The tall plastic tower on a robot's forearm is screwed down only near its foot, and its side wall needs one more hold higher up so that it doesn't shake when the arm stops. A bearing clamp ring inside offers a flat face and one of its own M3 screws, 10 mm in from the wall's inner surface. The wall's M3 screw comes in from outside, 74.3 mm above that face, and nobody can hold a nut behind it. The sideways force stays under 5 N; 1,000 are needed a year.

Only a slim post fits the task, so the stay is a strip of DC01, 12 mm wide and 2 mm thick, laser-cut, bent once and zinc plated.

The 14 mm foot goes under the ring's own screw, which saves a thread. The upright is 80.3 mm tall, 6 mm more than the screw's height, so there is metal all round the hole. That hole takes a self-clinching M3 nut, because the far side is out of reach once the cover is on.

The worst bending is at the foot: 5 N x 72 mm on a section of 12 x 2 mm gives 45 MPa, well within mild steel. It would not stand a hard push by hand, and the cover's own screws have to take that.

The model, in CadQuery:

```python
"""Wrist cover stay."""

import cadquery as cq

CLEARANCE = {3: 3.4, 4: 4.5, 5: 5.5, 6: 6.6}
CLINCH_HOLE = 4.2
TAKE_UP = 0.7  # a matched pair of bearings stands this far proud of its seat: it may come 0.5 under its width

STAY = (189, 127)  # x, z of the screw in the tower's left side
STAY_W, STAY_T, STAY_REACH = 12, 2, 10
WRIST_BEARING, WRIST_BEARING_Z = (17, 30, 7), (20, 39 + TAKE_UP)  # a matched pair of 71903, back to back
RING_T = 6


def angle_piece(foot, upright, width, t):
    """Sheet bent square, inside radius t: the foot lies on z = 0 toward -x, the upright's outer face is x = 0."""
    return (
        cq.Workplane("XZ")
        .moveTo(-foot, 0)
        .lineTo(-2 * t, 0)
        .tangentArcPoint((0, 2 * t), relative=False)
        .lineTo(0, upright)
        .lineTo(-t, upright)
        .lineTo(-t, 2 * t)
        .tangentArcPoint((-2 * t, t), relative=False)
        .lineTo(-foot, t)
        .close()
        .extrude(width / 2, both=True)
    )


BEARING_TOP = WRIST_BEARING_Z[1] + WRIST_BEARING[2]
RING_TOP = BEARING_TOP + RING_T
screw_z = STAY[1] - RING_TOP

blank = angle_piece(STAY_REACH + 4, screw_z + 6, STAY_W, STAY_T)

foot_hole = cq.Workplane("XY", origin=(-STAY_REACH, 0, 0)).circle(CLEARANCE[3] / 2).extrude(STAY_T)
# Hole for a self-clinching nut in the upright
cover_hole = cq.Workplane("YZ", origin=(0, 0, screw_z)).circle(CLINCH_HOLE / 2).extrude(-STAY_T)

result = blank.cut(foot_hole).cut(cover_hole)
```
